- Supports the front of a zoom lens from below, so that its mount doesn't carry all the weight.
- Datum: the optical axis.
- Lens: rests by a hood ring 108 mm in diameter with 20 mm of straight length.
- Post: a round upright, 10 mm across, whose top is 60 mm below the axis, with an M4 thread 12 mm deep up its middle.
- Load: about 10 N at rest and 30 N in a bump.
- The ring must not be scratched or touch metal.
- Used outdoors; 20 needed a year.

Only 6 mm lies between the post's top and the ring, and the ring must touch nothing hard. A small block of sintered PA12 does this, and no tool is needed for 20 a year.

Its top is an arc of 54 mm radius, the ring's own, about 48 mm wide, so the lens centres itself sideways. It is 12 mm long and fits well inside the ring's 20 mm. At the middle the nylon is 6 mm thick.

One countersunk M4 × 12 screw holds it from above. The screw's head lies 1 mm below the arc, so the ring can't touch it, and 7 mm of thread reach into the post. Under the load of 30 N the nylon is hardly stressed. There are also two M3 threads through the block, 21 mm either side of the middle.

The part in OpenSCAD (millimetres):

```openscad
// Lens saddle. z points up; the optical axis runs along y at z = LENS_Z, 32 above the origin.

$fn = 96;
eps = 0.01;

LENS_Z = 32;
HOOD_RING_R = 54;
SADDLE_SCREWS = [[-21, -21.5], [21, -21.5]];
TAP_DRILL = 2.5;  // M3; nylon pieces are sintered with their holes at core size, and tapped after

low = LENS_Z - HOOD_RING_R - 6;
thickness = 12;
half_width = 24;
foot = 9;  // half the width of the flat underside
rise = 5;  // height of the sloping flanks
foot_r = 3;
side_r = 2;

screw_d = 4.5;
sink_d = 8.96;  // 90 degree countersink
head_d = 9;

module discs(d, centres) {
    for (centre = centres)
        translate(centre) circle(d = d);
}

// The body below the hood ring, with rounded lower corners
module outline() {
    slope = atan(rise / (half_width - foot));
    hull() {
        for (side = [-1, 1]) {
            translate([side * (foot - foot_r * tan(slope / 2)), low + foot_r])
                circle(foot_r);
            translate([side * (half_width - side_r), low + rise + side_r * tan((90 - slope) / 2)])
                circle(side_r);
        }
        translate([-half_width, low + 8]) square([2 * half_width, 6]);
    }
}

module saddle() {
    rotate([90, 0, 0])
        linear_extrude(thickness, center = true)
            difference() {
                union() {
                    outline();
                    discs(8, SADDLE_SCREWS);
                }
                translate([0, LENS_Z]) circle(HOOD_RING_R, $fn = 360);
                discs(TAP_DRILL, SADDLE_SCREWS);
            }
}

// Screw hole with its countersink, and room for the head above
module screw_hole() {
    rotate_extrude()
        polygon([
            [0, low - eps],
            [screw_d / 2, low - eps],
            [screw_d / 2, low + 5 - (sink_d - screw_d) / 2],
            [sink_d / 2, low + 5],
            [head_d / 2, low + 5],
            [head_d / 2, low + 8],
            [0, low + 8]
        ]);
}

difference() {
    saddle();
    screw_hole();
}
```
